Where a slowly turning 25 mm shaft leaves the nose of an underwater tool, a lip seal of 33 mm outside diameter sits in a pocket open to the front. Something has to keep it from creeping out.

The nose's flat end is 46 mm across; call it zero. The seal stops 0.3 mm below it, and the pocket's mouth is chamfered to 34 mm. Three M3 threads, 7 mm deep, are in the end at 19.75 mm radius, 120 degrees apart. The nose is aluminium. A head that turns with the shaft begins 9 mm ahead of zero.

The sea, at up to 15 bar, presses the seal inward, so the outward push is slight. The part must never touch the shaft, and must come off to change seals. Six a year.

Almost no load, little room and a simple shape: a flat washer with three holes, laser-cut from 2 mm sheet. I choose 5052 because it is close to the nose's own metal, so the joint doesn't set up a corrosion cell as a steel plate would.

The outside is 46 mm, flush with the nose. The 26 mm bore stays 0.5 mm clear of the shaft all round, yet covers 3.5 mm of the seal's radius.

Three 3.4 mm holes at 19.75 mm radius leave 1.5 mm to the rim, which is enough for screws that only hold the plate down. With low button heads the stack is under 4 mm high, so more than 5 mm remain to the turning head.

The model, in CadQuery:

```python
"""Retainer."""

import cadquery as cq

CLEAR = {2.5: 2.9, 3: 3.4, 4: 4.5, 5: 5.5, 6: 6.6, 8: 9}  # ISO 273 clearance holes
BEARING_6805 = (25, 37, 7, 28.8)
NOSE_TUBE_D = 46
RETAINER_T = 2
RETAINER_SCREW_R = 19.75

retainer = (
    cq.Workplane("XY")
    .circle(NOSE_TUBE_D / 2)
    .circle(BEARING_6805[0] / 2 + 0.5)
    .polarArray(RETAINER_SCREW_R, 0, 360, 3)
    .circle(CLEAR[3] / 2)
    .extrude(RETAINER_T)
)

result = retainer
```
